This is the lower arm of a parallelogram that carries a floor robot's squeegee behind its wheels. It joins two pivots 120 mm apart, each a 10 mm pin between steel cheeks whose inner faces are 92 mm apart. At both ends it turns on plastic bushes, 14 mm outside, with 1.7 mm flanges that run against the cheeks. A second link lies above, and at the lowest position its underside comes within 23 mm of the line through this arm's pins. The squeegee itself is light. The hard case is a squeegee tip dragged along a wall, which pushes the far pivot sideways with 450 N, taken by one side of the arm alone. It works in dirty spray, and 200 are made a year.

Sideways bending decides this arm, not the squeegee's weight. I fold it as a fork from 3 mm S235: two legs 26 mm wide, joined by a web on top. Only the short ends beyond the web bend as plain strips, so the web is 90 mm long and stops 15 mm from each pin. The stress there is 450 × 15/(26 × 3²/6) = 173 MPa, below the steel's 235. A web half as long would leave 37.5 mm free and give 433 MPa.

The web's outer face is 21 mm above the pins, 2 mm under the closest approach of the upper link. The legs are 86.8 mm apart outside. With two 1.7 mm flanges that leaves 1.8 mm of end play for the coat and for spread in folding. The 14 mm bores are reamed after folding, so each pair lines up for its bushes.

CAD program (CadQuery, mm):

```python
"""Squeegee arm."""

import cadquery as cq

SIDES = (-1, 1)
CHEEK_X = 64
ARM_SHEET = 3
ARM_X = 57.4
ARM_R = 13
ARM_WEB = 21
BUSH_D = 14
LIFT_WEB_ENDS = (15, 105)
LIFT_ARM = 120
LIFT_X = 50  # half the width over the cheeks' outer faces; each cheek is 4 thick
LIFT_ARM_X = LIFT_X - (CHEEK_X - ARM_X)


def channel(origin, width, depth, sheet, length):
    """Sheet folded to a U, as a rule with an inside radius of one thickness; the origin is the middle of its back."""
    outside = (
        cq.Workplane("XY", origin=(0, 0, -depth))
        .box(width, length, depth, centered=(True, True, False))
        .faces(">Z").edges("|Y").fillet(2 * sheet)
    )
    inside = (
        cq.Workplane("XY", origin=(0, 0, -depth))
        .box(width - 2 * sheet, length, depth - sheet, centered=(True, True, False))
        .faces(">Z").edges("|Y").fillet(sheet)
    )
    return outside.cut(inside).translate(origin)


length = LIFT_ARM
half = LIFT_ARM_X
ends = LIFT_WEB_ENDS
sheet = ARM_SHEET
web = ARM_WEB

arm = channel((0, -sum(ends) / 2, web), 2 * half, web, sheet, ends[1] - ends[0])
for s in SIDES:
    side = (
        cq.Workplane("YZ", origin=(s * half, -length / 2, 0))
        .slot2D(length + 2 * ARM_R, 2 * ARM_R)
        .extrude(-s * sheet)
    )
    arm = arm.union(side)

bores = (
    cq.Workplane("YZ")
    .pushPoints([(0, 0), (-length, 0)])
    .circle(BUSH_D / 2)
    .extrude(2 * half, both=True)
)

result = arm.cut(bores)
```
